When a tom holder is lifted out of its bass drum, this stop stays on the post, so that the holder goes back at the same height and facing the same way.

The post is 25 mm chromed tube. The stop slides and turns on it when slack, and rests on the base when set. The base has a notch for a key 22 mm wide, between 17.5 and 23 mm from the post's axis and 4 mm deep.

Height range is precious: use no more than 16 mm of post above the base. Tighten it with our M5 × 14 key screw, which has a 10 mm collar and takes a drum key; count on 1 N m. It must hold 200 N along the post. It is visible and gets handled with damp hands. One per holder, 20,000 a year.

I use a slit ring, 14 mm long and bored 25.2 mm, so it slides on the 25 mm post and closes on it with little movement. The wall is 4.4 mm. A screw at 1 N m pulls about 1 kN; two halves at friction 0.15 give 300 N, before the loss in bending the ring. The hold is still to be tested.

Zinc die casting forms ring, slit, ears and key together, pulled along the bore, and chrome covers it.

Two ears taper out from the ring. The screw's collar sits in a round recess in one, and a bought M5 steel nut sits in a hexagon pocket in the other, which stops it turning and saves tapping the casting. From collar seat to the nut's far face is 14 mm, so the screw ends flush. Slides in the die form both recesses.

The key is 22 mm wide and reaches 4 mm below the ring, a quarter turn from the ears. The bore's top edge has a lead-in.

The model, in OpenSCAD:

```openscad
// Post lock.

$fn = 96;

DRAFT = 1.5;
POST_D = 25;
SLIT = 2.4;
LEAD_IN = 0.8;
POST_LOCK_BORE = 25.2;
POST_LOCK_D = 34;
POST_LOCK_L = 14;
POST_EAR = 28;
POST_EAR_W = 12;
POST_SCREW_X = 21;
KEY_W = 22;
KEY_IN = 17.5;
KEY_OUT = 23;
KEY_L = 10;
KEY_DROP = 4;
POST_SCREW_SEAT = 4.8;
POST_NUT_SEAT = -4.5;
LOCK_NUT_AF = 8;
SCREW_HOLE = 5.5;
COLLAR_D = 10;

EDGE = 0.6;
eps = 0.01;

// Open from the bore through the ears, narrowest at the parting.
module slit(end) {
    half = SLIT / 2 - (end + eps) * tan(1);
    rotate([90, 0, 90])
        linear_extrude(40)
            polygon([[-half, -eps], [half, -eps], [SLIT / 2, end], [-SLIT / 2, end]]);
}

// The seats of the screw's collar and of the nut, each formed by a slide.
module post_lock_pockets() {
    translate([POST_SCREW_X, POST_SCREW_SEAT, POST_LOCK_L / 2])
        rotate([-90, 0, 0])
            cylinder(h = 10, r1 = COLLAR_D / 2 + 0.2, r2 = COLLAR_D / 2 + 0.5);
    translate([POST_SCREW_X, POST_NUT_SEAT - 10, POST_LOCK_L / 2])
        rotate([-90, 0, 0])
            cylinder(
                h = 10,
                r1 = (LOCK_NUT_AF + 0.8) / 2 / cos(30),
                r2 = ((LOCK_NUT_AF + 0.8) / 2 - 10 * tan(DRAFT)) / cos(30),
                $fn = 6
            );
}

// A round post with drafted sides and a filleted top edge.
module drafted_post(r, h) {
    inset = (h - EDGE) * tan(DRAFT) + EDGE / cos(DRAFT);
    steps = 12;
    rotate_extrude()
        polygon(concat(
            [[0, 0], [r, 0]],
            [for (i = [0:steps])
                let (a = DRAFT + (90 - DRAFT) * i / steps)
                [r - inset + EDGE * cos(a), h - EDGE + EDGE * sin(a)]],
            [[0, h]]
        ));
}

// A drafted block from the outer face of the key to y = -inner.
module key_block(inner, h) {
    r = 1.2;
    hull()
        for (x = [-KEY_W / 2 + r, KEY_W / 2 - r], y = [-KEY_OUT + r, -inner - r])
            translate([x, y, 0])
                drafted_post(r, h);
}

// A collar with two ears, and a key that drops into the notch of the base.
module post_lock_blank() {
    radius = POST_LOCK_D / 2;
    ear = [POST_EAR, POST_EAR_W / 2];
    angle = atan2(ear[1], ear[0]) + acos(radius / norm(ear));
    ear_r = 1.5;
    ear_x = ear[0] - ear_r;
    // the flanks of the ears are tangent to the collar
    ear_y = (radius - ear_r - ear_x * cos(angle)) / sin(angle);

    difference() {
        union() {
            // collar
            hull() {
                drafted_post(radius, POST_LOCK_L, $fn = 192);
                for (y = [-ear_y, ear_y])
                    translate([ear_x, y, 0])
                        drafted_post(ear_r, POST_LOCK_L);
            }
            // upper
            key_block(9, KEY_L - KEY_DROP);
            // lower
            mirror([0, 0, 1])
                key_block(KEY_IN, KEY_DROP);
        }
        // lead-in
        translate([0, 0, POST_LOCK_L - 2 * LEAD_IN])
            cylinder(
                h = 2 * LEAD_IN + eps,
                r1 = POST_D / 2 - LEAD_IN,
                r2 = POST_D / 2 + LEAD_IN + eps,
                $fn = 192
            );
    }
}

difference() {
    post_lock_blank();
    translate([0, 0, -eps])
        cylinder(h = POST_LOCK_L + 2 * eps, d = POST_LOCK_BORE, $fn = 192);
    slit(POST_LOCK_L + 1);
    post_lock_pockets();
    translate([POST_SCREW_X, -POST_LOCK_D / 2, POST_LOCK_L / 2])
        rotate([-90, 0, 0])
            cylinder(h = POST_LOCK_D, d = SCREW_HOLE);
}
```
